Three of these walls carry the deck of a small robot arm above its base plate, so we need 6,000 a year. Pupils assemble them with a screwdriver.

Measure from the middle of the bottom edge, on the base plate's top. The plate is 5 mm thick and has two windows of 7.3 x 5.3 mm at x = ±15, and 3.6 mm holes at x = ±7 for M3 x 10 screws from below.

The deck is also 5 mm thick, with its underside at 61 mm. Its 45 mm edge butts against the wall's inner face. Three tabs stick out 5 mm from that edge: 6.4, 6 and 6.4 mm wide, at x = -14.2, 0 and 14.2. M3 screws enter the edge at x = ±7.

A servo on the deck can twist it with 1.67 N m. Sensors bolt on through 4 mm holes, 8 mm apart.

The wall has to locate two plates squarely and take screws along its own plane. Laser-cut acrylic, 5 mm thick, does both with flat cuts.

It is 45 mm wide, like the deck's edge, and 70 mm high, which leaves 3.7 mm above the deck's windows. Two tabs, 7 x 4.7 mm, drop into the base plate and take the twist, so the screws only clamp.

Acrylic threads poorly on edge, so each bottom screw runs into a standard M3 nut in a T-slot. The slot is 5.8 mm deep, for the 5 mm of screw that comes through the plate. The pocket starts 2.2 mm from the edge and has rounded corners where the nut pulls.

The deck windows have 0.3 mm of play, and 2 mm of acrylic remains between each one and the 3.6 mm screw holes. Nine sensor holes stand in rows of three, four and two.

The model, in CadQuery:

```python
"""Upright."""

import cadquery as cq

ACRYLIC = 5
M3_CLEAR = 3.2
M3_IN_ACRYLIC = 3.6
NUT_AF, NUT_H = 5.5, 2.4  # ISO 4032 M3
UPRIGHT_W = 45
UPRIGHT_H = 70
UPRIGHT_R = 5
DECK_RISE = 61
DECK_TABS = [(-14.2, 6.4), (0, 6), (14.2, 6.4)]  # middle, width; narrower tabs leave a wall round the screws
FOOT_TABS = [(-15, 7), (15, 7)]  # they locate the uprights in the base plate
TAB_PLAY = 0.3
T_SLOT_AT, T_SLOT_NUT, T_SLOT_DEPTH = (-7, 7), 2.2, 5.8
T_SLOT_RELIEF = 0.6  # rounds the loaded corners of the nut pockets
SENSOR_HOLE, SENSOR_PITCH = 4, 8
SENSOR_ROWS = [(9.5, 3), (25, 4), (49, 2)]  # height, holes


def t_slot():
    """Screw slot with nut pocket, running in +y from an edge on y = 0."""
    screw = M3_CLEAR / 2
    nut = (NUT_AF + TAB_PLAY) / 2
    return (
        cq.Workplane("XY")
        .lineTo(screw, 0)
        .lineTo(screw, T_SLOT_NUT)
        .lineTo(nut, T_SLOT_NUT)
        .threePointArc(
            (nut + T_SLOT_RELIEF, T_SLOT_NUT + T_SLOT_RELIEF),
            (nut, T_SLOT_NUT + 2 * T_SLOT_RELIEF),
        )
        .lineTo(nut, T_SLOT_NUT + NUT_H + TAB_PLAY)
        .lineTo(screw, T_SLOT_NUT + NUT_H + TAB_PLAY)
        .lineTo(screw, T_SLOT_DEPTH)
        .lineTo(0, T_SLOT_DEPTH)
        .mirrorY()
        .extrude(ACRYLIC)
    )


upright = (
    cq.Workplane("XY")
    .center(0, UPRIGHT_H / 2)
    .rect(UPRIGHT_W, UPRIGHT_H)
    .extrude(ACRYLIC)
    .edges("|Z")
    .edges(">Y")
    .fillet(UPRIGHT_R)
)

for x, width in FOOT_TABS:
    upright = upright.union(
        cq.Workplane("XY")
        .center(x, -(ACRYLIC - TAB_PLAY) / 2)
        .rect(width, ACRYLIC - TAB_PLAY)
        .extrude(ACRYLIC)
    )

for x in T_SLOT_AT:
    upright = upright.cut(t_slot().translate((x, 0, 0)))

for x, width in DECK_TABS:
    upright = upright.cut(
        cq.Workplane("XY")
        .center(x, DECK_RISE + (ACRYLIC + TAB_PLAY) / 2)
        .rect(width + TAB_PLAY, ACRYLIC + TAB_PLAY)
        .extrude(ACRYLIC)
    )

upright = upright.cut(
    cq.Workplane("XY")
    .pushPoints([(x, DECK_RISE + ACRYLIC / 2) for x in T_SLOT_AT])
    .circle(M3_IN_ACRYLIC / 2)
    .extrude(ACRYLIC)
)

for height, count in SENSOR_ROWS:
    upright = upright.cut(
        cq.Workplane("XY")
        .center(0, height)
        .rarray(SENSOR_PITCH, 1, count, 1)
        .circle(SENSOR_HOLE / 2)
        .extrude(ACRYLIC)
    )

result = upright
```
